Foot wanted for the arm legs of a stacking lounger, four to each, so 80,000 a year.

The leg is flat aluminium tube, cut square and powder coated: 40 x 16 mm outside with 4 mm corners, and a bore of 36 x 12 mm with 2 mm corners. Bores vary a little with the tube and the coat. In use the leg leans 17 or 18.5 degrees from upright, toward one of its broad faces. One foot must suit both angles.

Up to 800 N may come on one leg. The floor is tile or rough paving, wet and hot, and must not be scratched. Legs slide past one another when loungers are nested, so nothing may stick out beyond the tube's outline. The foot has to stay in when the lounger is dragged, and keep splashes out of the leg. The leg's length can be adjusted to suit up to 10 mm of foot.

Nylon, PA6 in a UV-stabilised grade, is tough on paving and soft on tiles, and at this number moulding is the plain choice.

The head is 6 mm high and follows the tube's outline, drawn in by 1 degree of draft, so it cannot catch in the stack. Its edge is rounded to 5 mm. A leaning leg therefore stands on a curve at either angle, with the metal more than 4 mm off the floor.

A stem 16 mm long holds it in the bore. Eight tapered ribs, up to 0.25 mm proud, crush to suit each tube. Under the head a 3 mm band, 0.08 mm oversize, closes the bore against splashes. Below the band the stem tapers, which leads it in.

The stem is cored out, with walls of 1.3 to 1.7 mm and 2.4 mm left under the crown, so that it cools quickly. The head's rim, round the core, stays 3.6 mm thick; it cools last and may sink a little, but that draws it inward, clear of the stack. The foot is pressed in after painting.

The model, in CadQuery:

```python
"""Flat glide, drawn upside down: the head, which meets the floor, points up, and z = 0 is the leg's cut end."""

import math

import cadquery as cq

DRAFT = 1
FLAT_W, FLAT_T, FLAT_R = 40, 16, 4
FLAT_WALL = 2
FLAT_GLIDE_H = 6
STEM = 16
STEM_WALL = 1.5
CROWN = 2.4
BAND, GRIP = 3, 0.08  # the band under the head that shuts the bore, and its oversize
RIB_R, RIB_BITE = 0.8, 0.25  # crush ribs, which hold in a bore at its largest
FLAT_BORE = (FLAT_T - 2 * FLAT_WALL, FLAT_W - 2 * FLAT_WALL, FLAT_R - FLAT_WALL)


def rounded(width, height, radius, grow=0):
    """Rounded rectangle, grown by an even margin."""
    return (
        cq.Sketch()
        .rect(width + 2 * grow, height + 2 * grow)
        .vertices()
        .fillet(radius + grow)
    )


def plug(head, head_h, bore, stem, core_r):
    """A head on a hollow stem: a taper leads it in, tapered ribs bite on the bore, and a band shuts it."""
    core = (
        cq.Workplane("XY", origin=(0, 0, -stem))
        .placeSketch(rounded(*bore, grow=-STEM_WALL))
        .extrude(stem + head_h - CROWN, taper=DRAFT / 2)
        .faces(">Z")
        .edges()
        .fillet(core_r)
    )

    band = rounded(*bore, grow=GRIP / 2)
    upper = cq.Workplane("XY").placeSketch(band).extrude(-BAND)
    lower = (
        cq.Workplane("XY", origin=(0, 0, -BAND))
        .placeSketch(band)
        .extrude(BAND - stem, taper=DRAFT)
    )

    # one rib in the middle of each side and one on each corner
    width, height, radius = bore
    inset = RIB_R - RIB_BITE
    x, y = width / 2 - inset, height / 2 - inset
    corner = (radius - inset) * (1 - math.sqrt(0.5))
    spots = [(x, 0), (-x, 0), (0, y), (0, -y)]
    spots += [(i * (x - corner), j * (y - corner)) for i in (-1, 1) for j in (-1, 1)]
    rib = cq.Solid.makeCone(RIB_R - RIB_BITE, RIB_R, stem, pnt=cq.Vector(0, 0, -stem))
    ribs = cq.Workplane("XY").pushPoints(spots).eachpoint(lambda loc: rib.moved(loc))

    return head.union(upper).union(lower).union(ribs).cut(core)


def pillow(width, length, radius, height):
    """Head that follows a tube's outline and is rounded over."""
    outline = (
        cq.Workplane("XY")
        .placeSketch(rounded(width, length, radius))
        .extrude(height + 1, taper=DRAFT)
    )
    return (
        cq.Workplane("XY")
        .box(width, length, height, centered=(True, True, False))
        .faces(">Z")
        .edges()
        .fillet(height - 1)
        .intersect(outline)
    )


head = pillow(FLAT_T, FLAT_W, FLAT_R, FLAT_GLIDE_H)

result = plug(head, FLAT_GLIDE_H, FLAT_BORE, STEM, 0.5)
```
